A rocking arm on a pallet robot needs a bearing carrier at its pivot. Measure along the pivot from the arm's inner face.

The arm is 25 mm thick with a 36 mm bore for this part, which becomes one with it. It hangs on a 20 mm pin between two lugs whose faces are at -2 and +79 mm. The bearings are flanged composite bushes, 20 × 23 × 11.5 mm, with flanges 1.5 mm thick that run against the lugs.

Two upward forces reach the arm: when the pivot is loaded most, 1.16 kN from the drive wheel at 58 mm, and 1.85 kN from a castor at 12.5 mm. The motion is 2.5° each way, in the damp. We build 120 a year.

The two forces add up to 3.01 kN acting 30 mm from the arm's inner face. That lies outside the 25 mm arm, so bushes within the arm's thickness would be prised over. The boss therefore runs out to 77 mm and puts a bush at each end, one on either side of the resultant. The more heavily loaded inner bush takes about 1.9 kN, or 9 MPa on its bore.

With both flanges the length is 80 mm between lugs 81 mm apart, which leaves 1 mm of end play.

It is turned from S355 bar, which welds well to a steel arm. The first 25 mm fits the arm's bore with 0.05 mm of play. Beyond that it steps up to 42 mm, and this shoulder stops against the arm's outer face and sets the depth.

The 23 mm bore runs straight through and is reamed after welding, since the weld's heat would distort a finished seat. The whole arm is then zinc plated with this bore plugged, since 0.01 mm of zinc on its wall would make it 0.02 mm smaller, which is the whole tolerance of an H7 seat. The bare bore is greased against the damp before the bushes are pressed in.

CAD program (build123d, mm):

```python
"""Pivot boss. Sets the bushes on both sides of the wheel's and the castor's common load."""

from build123d import *

WALL_T = 4
PLATE_T = 8
CORE_X = 373
ARM_X = 282
ARM_T = 25
LUG_GAP = 2
BOSS_D = 42
BOSS_SEAT = 36
LUG_X = (ARM_X - LUG_GAP - PLATE_T, CORE_X - WALL_T - PLATE_T)
BOSS_L = LUG_X[1] - LUG_GAP - ARM_X
BUSH_OD = 23  # housing bore


def turned(profile, plane=Plane.XY, mode=Mode.ADD):
    """Revolves a profile of (diameter, z) about the plane's z."""
    with BuildSketch(Plane(plane.origin, plane.x_dir, -plane.y_dir)) as section:
        Polygon(*[(d / 2, z) for d, z in profile], align=None)
    revolve(section.sketch, Axis(plane.origin, plane.z_dir), mode=mode)


PIVOT_BOSS = [(BOSS_SEAT - 2, 0), (BOSS_SEAT - 0.05, 1), (BOSS_SEAT - 0.05, ARM_T), (BOSS_D, ARM_T), (BOSS_D, BOSS_L - 1), (BOSS_D - 2, BOSS_L)]

with BuildPart() as boss:
    turned([*PIVOT_BOSS, (BUSH_OD + 1, BOSS_L), (BUSH_OD, BOSS_L - 0.5), (BUSH_OD, 0.5), (BUSH_OD + 1, 0)])

result = boss.part
```
